At each end of a helicopter's tailplane stands an upright end plate. This part continues it downwards and adds side area of about 0.07 m².

It bonds to the flat underside of the upper plate, which lies 30 mm below the tailplane's chord line. There the section is an aerofoil from 8 mm ahead of the tailplane's leading edge to 370 mm behind it, 36 mm thick. Two 14.3 mm holes, 70 and 150 mm behind that leading edge, run upwards from the face for 70 mm.

At 180 km/h the air pushes sideways with up to 110 N. The part lives outdoors in salt air. Ten a year, and the same part must fit both sides.

Ten tapering hollow aerofoils a year do not pay for a mould, so this fin is sintered in PA12 and painted. Its section is symmetrical, so one part serves left and right.

From the root it runs 244 mm down. The nose sweeps back and the thickness falls from 36 to about 8 mm. Between a 4.5 mm root floor and the solid tip it is hollow for about 180 mm. The tip is about 56 mm high and tapers from 24 mm thick. The walls are about 2.5 mm where the section is thickest, but only about 1.3 mm near the trailing edge and 1 mm at the nose just below the root, which can still be sintered.

Two pegs, 14 mm thick and 26 mm long, place it in the upper plate's holes while the adhesive sets. An 8 mm bore through each peg opens the hollow, so the loose powder can get out. Once the fin is bonded on, both bores lead only into the upper plate's hollow, which has no other opening. Without a vent, at 1000 m the trapped air would push each side wall out with about 11 kPa × 0.055 m² = 600 N, over five times the air load, and any water would stay inside. So a 4 mm hole runs through one side wall at the foot of the hollow, 185 mm below the root. It vents both hollows, and lies near the nose, where water gathers because the helicopter stands 2° nose-down. At both ends of the tailplane it faces port, so one part still serves.

The side load acts about 110 mm below the root: 110 N × 0.11 m = 12 N m. The two pegs alone would see about 25 MPa; the bonded face shares this.

The model, in build123d:

```python
"""Lower end fin, drawn with x down from the tailplane's chord line and y aft from its leading edge."""

import math
from build123d import *

END_FIN = {"upper": ((-30, -8, 100, 370, 36), (30, -8, 100, 370, 36), (250, 118, 192, 366, 23), (292, 150, 213, 358, 17), (308, 190, 236, 338, 8)),
           "lower": ((30, -8, 100, 370, 36), (220, 100, 176, 352, 24), (258, 130, 196, 344, 17), (274, 172, 218, 326, 8))}  # from the tailplane: nose, crest and trailing edge behind its leading edge, thickness
END_FIN_WALL = 2.5
END_FIN_PEGS = ((70, 150), 14, 26)
END_FIN_DRAIN = (215, 120, 4)  # x, y and diameter of the hole that vents and drains the hollow
CUT = Mode.SUBTRACT
X = Vector(1, 0, 0)
Y = Vector(0, 1, 0)
Z = Vector(0, 0, 1)


def facing(at, way, across=None):
    """A place at a point, with its z along way."""
    way = Vector(way).normalized()
    across = Vector(across) if across else X if abs(way.X) < 0.9 else Y
    return Location(Plane(Vector(at), x_dir=across - way * across.dot(way), z_dir=way))


def rod(d, start, end):
    start, end = Vector(start), Vector(end)
    return Solid.make_cylinder(d / 2, (end - start).length, Plane(facing(start, end - start)))


def drill(d, places, way, depth):
    """Holes from each of the places into the piece."""
    add([rod(d, Vector(at), Vector(at) + Vector(way) * depth) for at in places], mode=CUT)


def foil(chord, ratio, s):
    """Half the thickness of a four-digit aerofoil at the share s of its chord."""
    return 5 * ratio * chord * (0.2969 * math.sqrt(s) - 0.126 * s - 0.3516 * s ** 2 + 0.2843 * s ** 3 - 0.1015 * s ** 4) + 0.8 * s


def foil_wire(x, nose, crest, tail, thick, blunt=0.0):
    """An aerofoil across x that is thickest at crest; blunt thickens its trailing edge on each side."""
    along = lambda s: nose + (crest - nose) * s / 0.3 if s < 0.3 else crest + (tail - crest) * (s - 0.3) / 0.7
    upper = [Vector(x, along(s), foil(thick, 1, s) + blunt * s ** 2) for s in ((k / 12) ** 2 for k in range(1, 13))]
    points = [Vector(p.X, p.Y, -p.Z) for p in upper[::-1]] + [Vector(x, nose, 0)] + upper
    return Wire([Edge.make_spline(points, parameters=list(range(len(points)))), Edge.make_line(points[-1], points[0])])


def foil_body(rows, wall=0.0, twist=lambda x: 0, blunt=0.0):
    """A blade or fin along x through rows (x, nose, crest, trailing edge, thickness), or the room inside its wall."""
    rows = [(x + wall * ((k == 0) - (k == len(rows) - 1)), nose + 1.5 * wall, crest, tail - 5 * wall - 8 * blunt, thick - 2 * wall, blunt) for k, (x, nose, crest, tail, thick) in enumerate(rows)]
    return Solid.make_loft([foil_wire(*r).rotate(Axis.X, twist(r[0])) for r in rows], ruled=True)


def end_fin_half(rows):
    add(foil_body(rows))
    add(foil_body([(rows[1 if rows[0][0] < 0 else 0][0] + 2, *rows[0][1:]), rows[-3]], END_FIN_WALL), mode=CUT)


(pegs, d, length), root = END_FIN_PEGS, END_FIN["lower"][0][0]
with BuildPart() as fin:
    end_fin_half(END_FIN["lower"])
    add([rod(d, (root, y, 0), (root - length, y, 0)) for y in pegs])
    drill(d - 6, [(root - length, y, 0) for y in pegs], X, length + 10)
    drill(END_FIN_DRAIN[2], [(*END_FIN_DRAIN[:2], 0)], Z, 20)  # from the hollow out through one side wall

result = fin.part
```
